A 1250 A transfer switch, about 46 kg with its drive, hangs on two steel rails inside a floor cabinet. This part carries its far end.

Datum: midway between the end's two tie rods, seen from the rear, x to the right and y up.

- Tie rods: M8, at (0, ±76). Their moulded bosses stand 11 mm proud of the switch body, and the rails' faces lie 4 mm behind them.
- Rails: M8 screws enter from the rear at (0, 40) and (0, -215), through 9 mm holes. No spanner reaches the front side.
- Two fitters lower the switch from a hoist. It must first hang by itself on a fixed shoulder screw at (-26, 40): shoulder 8 mm across and 5 mm long, head 13 mm. It can drop 8 mm.
- Load while hanging: at most half the weight, 230 N.
- A cabinet rail limits the room to x = 15.
- Damp plant rooms, 55 °C inside.
- 200 a year.

Everything this part joins lies in one plane, 4 mm deep, so it is a flat 4 mm plate. I laser it from mild steel and zinc plate it against the damp.

A strip 24 mm wide runs from the upper tie rod to the lower rail. It ends 3 mm short of the cabinet rail at its side. The tie rods get 9 mm holes. The two rail points get 10.5 mm holes for M8 weld nuts, because nobody can hold a nut there; a nut 6.5 mm high fits the 11 mm gap before the switch body.

The shoulder screw stands beside the strip, so an arm 36 mm high reaches out to it with a keyhole. The 15 mm entry passes the 13 mm head. After the 8 mm drop, the 8.4 mm slot rests on the shoulder and sets the height within 0.2 mm, so the M8 screws find their nuts through the rails' 9 mm holes. Bearing pressure is only 230/(8 × 4) = 7 N/mm².

The part in OpenSCAD (millimetres):

```openscad
// Switch bracket.

$fn = 96;

SWITCH_X = 120;
POLE_PITCH = 120;
POLES = [for (k = [0:3]) (k - 1.5) * POLE_PITCH];
TIE_XS = [for (k = [0:2]) POLES[0] - 76 + 2 * k * POLE_PITCH];
TIE_Z = 76;
CLAMP_DROP = 215;
PLATE_T = 4;
MOUNT_RISE = 40;
HANGER_XS = [-190, 318];
HANGER_D = 8;
HANGER_HEAD = [13, 3.1];
HANGER_DROP = 8;
CLEAR_8 = 9;
WELD_NUT_HOLE = 10.5;

hanger = HANGER_XS[1] - SWITCH_X - TIE_XS[2];

// A rectangle between two x and two y, with the corner radius r.
module patch(xs, ys, r = 0) {
    offset(r = r)
        offset(delta = -r)
            translate([xs[0], ys[0]])
                square([xs[1] - xs[0], ys[1] - ys[0]]);
}

module discs(places, d) {
    for (place = places)
        translate(place)
            circle(d = d);
}

// Drops over a hanger screw's head.
module keyhole(x) {
    hull()
        discs([[x, MOUNT_RISE - HANGER_DROP], [x, MOUNT_RISE]], HANGER_D + 0.4);
    discs([[x, MOUNT_RISE - HANGER_DROP]], HANGER_HEAD[0] + 2);
}

linear_extrude(PLATE_T)
    difference() {
        union() {
            patch([-12, 12], [-CLAMP_DROP - 14, TIE_Z + 13], 3);
            patch([hanger - 14, 0], [MOUNT_RISE - HANGER_DROP - 14, MOUNT_RISE + 14], 3);
        }
        discs([[0, -TIE_Z], [0, TIE_Z]], CLEAR_8);
        discs([[0, -CLAMP_DROP], [0, MOUNT_RISE]], WELD_NUT_HOLE);
        keyhole(hanger);
    }
```
